- Seals the joint between the two halves of an outdoor power bank's housing against splashes (IPX4).
- Datum for x and y: middle of the hinge axis. Depths are measured from the groove's floor.
- Upper half: groove 1.8 wide and 1.8 deep, opening downward. The seal must stay in it during assembly.
- Lower half: flat-topped tongue 1.2 wide, 1.3 below the groove's floor at the screws and up to 0.14 farther between them.
- Both follow a closed line through (−48.1,−14.5), (−48.1,−116.3), (−22.9,−116.3), (−22.9,−151.3), (39.5,−151.3), (39.5,−9.3), (−40.5,−9.3), (−40.5,−14.5). Each side of groove and tongue has its own corners rounded 1.5, so across the corners the groove widens to 2.5 and the tongue to 1.7.
- The halves are thin plastic, so the closing force must be low.
- Years of compression at 0 to 40 °C air, hotter in sun.
- Needed: 50,000 a year.

A solid cord would push the thin housing apart between its screws, so the ring has a soft lip that bends. Silicone of 35 Shore A keeps its spring in heat.

The back is 1.9 mm wide and 0.6 mm thick. In a 1.8 mm groove it holds itself by 0.1 mm of squeeze.

A 0.55 mm lip starts near the groove's inner side and leans outward by 25°. It moves over by 1.1 x tan 25° = 0.5 mm, which puts its tip over the middle of the tongue. Free height is 1.7 mm against 1.3 mm of room, so it is pressed 0.4 mm, or 24%. Where the tongue is 0.14 mm farther away, 0.26 mm or 15% remains.

It is compression moulded as one ring, parted at the back so that no flash crosses the lip.

CAD program (FreeCAD, mm):

```python
"""Rim seal. 35 Shore A. Its back, on z = 0, grips in the groove."""

import math

import FreeCAD as App
import Part
from FreeCAD import Vector

PLAY = 0.1
BAY_LEFT, BAY_RIGHT, BAY_FRONT, BAY_REAR = -22.9, 39.5, -151.3, -9.3
PORT_X, PORT_FRONT, PORT_REAR, STEP_X = -48.1, -116.3, -14.5, -40.5
SEAL = [(PORT_X, PORT_REAR), (PORT_X, PORT_FRONT), (BAY_LEFT, PORT_FRONT), (BAY_LEFT, BAY_FRONT), (BAY_RIGHT, BAY_FRONT),
        (BAY_RIGHT, BAY_REAR), (STEP_X, BAY_REAR), (STEP_X, PORT_REAR)]
SEAL_R = 1.5
GROOVE_W = 1.8
SEAL_H, SEAL_BACK, SEAL_LIP, SEAL_LEAN = 1.7, 0.6, 0.55, 25


def slab(points, z0, z1, grow, r, angle=0):
    """An outline, grown and rounded, from z0 to z1; it narrows toward z1 by the angle."""
    # The outline runs counterclockwise and has square corners; turn is 1 at an outer corner, -1 at an inner one.
    corners = []
    for i in range(len(points)):
        before = Vector(*points[i - 1], 0)
        point = Vector(*points[i], 0)
        after = Vector(*points[(i + 1) % len(points)], 0)
        u = (point - before).normalize()
        v = (after - point).normalize()
        turn = u.cross(v).z
        corners.append((point + (v - u) * (r - grow * turn), u, v, turn))

    # Start, middle and end of each corner's arc, at z0 and at z1
    rims = []
    for z, spread in ((z0, 0), (z1, -abs(z1 - z0) * math.tan(math.radians(angle)))):
        arcs = []
        for centre, u, v, turn in corners:
            c = centre + Vector(0, 0, z)
            radius = r + spread * turn
            arcs.append((c - v * radius, c + (u - v) * (radius / math.sqrt(2)), c + u * radius))
        rims.append(arcs)

    faces = []
    for arcs in rims:
        edges = []
        for i, arc in enumerate(arcs):
            edges.append(Part.LineSegment(arcs[i - 1][2], arc[0]).toShape())
            edges.append(Part.Arc(*arc).toShape())
        faces.append(Part.Face(Part.Wire(edges)))

    first, last = rims
    for i, (centre, u, v, turn) in enumerate(corners):
        flat = [first[i - 1][2], first[i][0], last[i][0], last[i - 1][2], first[i - 1][2]]
        faces.append(Part.Face(Part.makePolygon(flat)))
        side = Part.LineSegment(first[i][0], last[i][0]).toShape()
        faces.append(side.revolve(centre, Vector(0, 0, turn), 90))
    return Part.Solid(Part.Shell(faces))


def along_seal(w, z0, z1):
    """A band on the seal's line, w wide, from z0 to z1."""
    return slab(SEAL, z0, z1, w / 2, SEAL_R).cut(slab(SEAL, z0, z1, -w / 2, SEAL_R))


root = PLAY - GROOVE_W / 2
seal = (
    slab(SEAL, -SEAL_BACK, -SEAL_H, root + SEAL_LIP, SEAL_R, -SEAL_LEAN)
    .cut(slab(SEAL, -SEAL_BACK, -SEAL_H, root, SEAL_R, -SEAL_LEAN))
    .fuse(along_seal(GROOVE_W + PLAY, 0, -SEAL_BACK))
)

result = seal
Part.show(result)
```
